While the thick arms of a lift table's scissors are welded to their cross bars, a jig holds each arm by a round hole. Afterwards the hole has to be closed for good, and this part does it.
- The hole is 22 mm in diameter and goes straight through an arm 30 mm thick. Behind the arm it opens into a hollow bar, which must stay dry inside.
- Only the arm's outer face can be reached, by hand and with a welding torch.
- Another arm may pass 2 mm from that face, so neither part nor bead may stand higher.
- It carries no load of its own, but the arm round it bends at every lift, 25,000 times in ten years.
- Coolant and road salt splash on it.
- Four go into each table, so 2000 are needed a year.

The hole only needs a lid that can be welded tight from outside, so a short piece of round bar is enough. It is turned from S235, which welds readily to the arm; with no load to carry it needs nothing stronger.

The diameter is 21.8 mm. That is 0.2 less than the hole, so it slips in by hand and still leaves no gap at the root for the weld to fall through. Nothing in the straight hole stops it, though, and with the arm lying flat it would drop through into the bar. So it is tacked with the arm on edge: the hole then lies level, and the plug stays where the welder sets it, 1 mm proud of the arm. A magnet to hold it would blow the arc aside. It is 12 mm long: there is no need to fill all 30 mm of the arm, and the 8 mm that stay cylindrical keep it square in the hole.

The outer edge has a bevel of 4 mm. With the hole's wall it forms a groove 3 mm deep in the arm, so the bead lies in the arm instead of on it. The bead is kept no higher than the plug, which leaves the next arm 1 mm. A fillet on top of the face would take up the 2 mm in which the next arm passes. The bevel, the facing and the parting cut are all done in one holding on the lathe.

The model, in CadQuery:

```python
"""Jig plug. It fills the hole by which the welding jig holds a thick arm, and is bevelled for its weld.
z = 0 is its outer face, which stands 1 mm outside the arm's."""

import cadquery as cq

SLIP = 0.2  # clearance of a spigot that is welded in
JIG_HOLE = 22
JIG_PLUG_L = 12
PLUG_BEVEL = 4

result = (
    cq.Workplane("XY")
    .circle((JIG_HOLE - SLIP) / 2)
    .extrude(-JIG_PLUG_L)
    .faces(">Z")
    .edges()
    .chamfer(PLUG_BEVEL)
)
```
